- A cover on the side of a drone's arm. It lets air reach a small motor-control board inside and keeps fingers and stones out.
- Datum: the arm's root edge, x along the arm's side, y up; mm.
- The seat is a flat recess, 0.4 deep, for an outline with corners (2, -13), (40.5, -4), (40.5, 16) and (2, 14), with 0.3 to spare all round.
- Behind it the wall has an air slot, 13 wide and 16 high, centred at (13.5, -1).
- It must also close the ends of two 5 mm dowel bores at (13, -5) and (32, -3), so the dowels can't leave.
- Both dowels are set in retaining compound. Their ends lie about 16 and 8 mm short of the panel, and each sits 4.2 mm deep in its far seat.
- The panel is glued into its seat.
- Left and right sides of the arm have the same outline as seen along x and y.
- Spray, propeller wind, handling. 320 a year.

The job is a grille that also keeps two dowels from dropping out of the arm. It can't keep them in their seats: a loose one slides about 16 or 8 mm before it meets the panel, and 4.2 mm takes it out of its far seat. Only the retaining compound prevents that, so it must never be left out. I cut the panel from 1.5 mm 5052-H32: stiff enough to handle, and light.

The outline is the seat's, with its corners rounded. In the 0.4 mm recess the plate stands 1.1 mm proud, so its edge is located and the arm's wall stays thick. Glue on the recess's floor, round the slot, holds it.

Sharp corners and cut edges would stand 1.1 mm out where the arm is handled, and could cut a hand. So the four corners are rounded to 1 mm and the outer edges are broken by 0.2 mm on both faces, since either face may be the outer one. No more than that: the recess is 0.4 mm deep, and the 0.2 mm of square edge left in it must still locate the plate.

Sixty square holes of 1.8 mm, ten columns by six rows, cover the whole panel; the outermost have their centres 3 mm inside its edge. The hole is too small for a finger or for a 5 mm dowel. The rows follow the slanting edges, so they draw together toward the narrow end, where about 1.1 mm of metal still remains between holes. Only those over the slot pass air; the rest keep the pattern even.

There is no bend, countersink or marked face, so one part serves both sides of every arm. That matters at 320 a year: one file, one stock bin.

CAD program (CadQuery, mm):

```python
"""Vent panel."""

import cadquery as cq

PANEL = [(2, -13), (40.5, -4), (40.5, 16), (2, 14)]
PANEL_T = 1.5
PANEL_GRID = (10, 6)
PANEL_HOLE = 1.8
PANEL_EDGE = 3
CORNER_R = 1
EDGE_BREAK = 0.2  # leaves 0.2 of square edge in the 0.4 recess


def panel_holes():
    (x0, low0), (x1, low1), (_, high1), (_, high0) = PANEL
    columns, rows = PANEL_GRID
    for i in range(columns):
        x = x0 + PANEL_EDGE + (x1 - x0 - 2 * PANEL_EDGE) * i / (columns - 1)
        low, high = (a + (b - a) * (x - x0) / (x1 - x0) for a, b in ((low0, low1), (high0, high1)))
        yield from ((x, low + PANEL_EDGE + (high - low - 2 * PANEL_EDGE) * j / (rows - 1)) for j in range(rows))


panel = cq.Workplane("XY").polyline(PANEL).close().extrude(PANEL_T).edges("|Z").fillet(CORNER_R)
# The outer edges are broken on both faces, as either may be the outer one
panel = panel.faces("|Z").edges().chamfer(EDGE_BREAK)

holes = (
    cq.Workplane("XY")
    .pushPoints(list(panel_holes()))
    .rect(PANEL_HOLE, PANEL_HOLE)
    .extrude(PANEL_T)
)

result = panel.cut(holes)
```
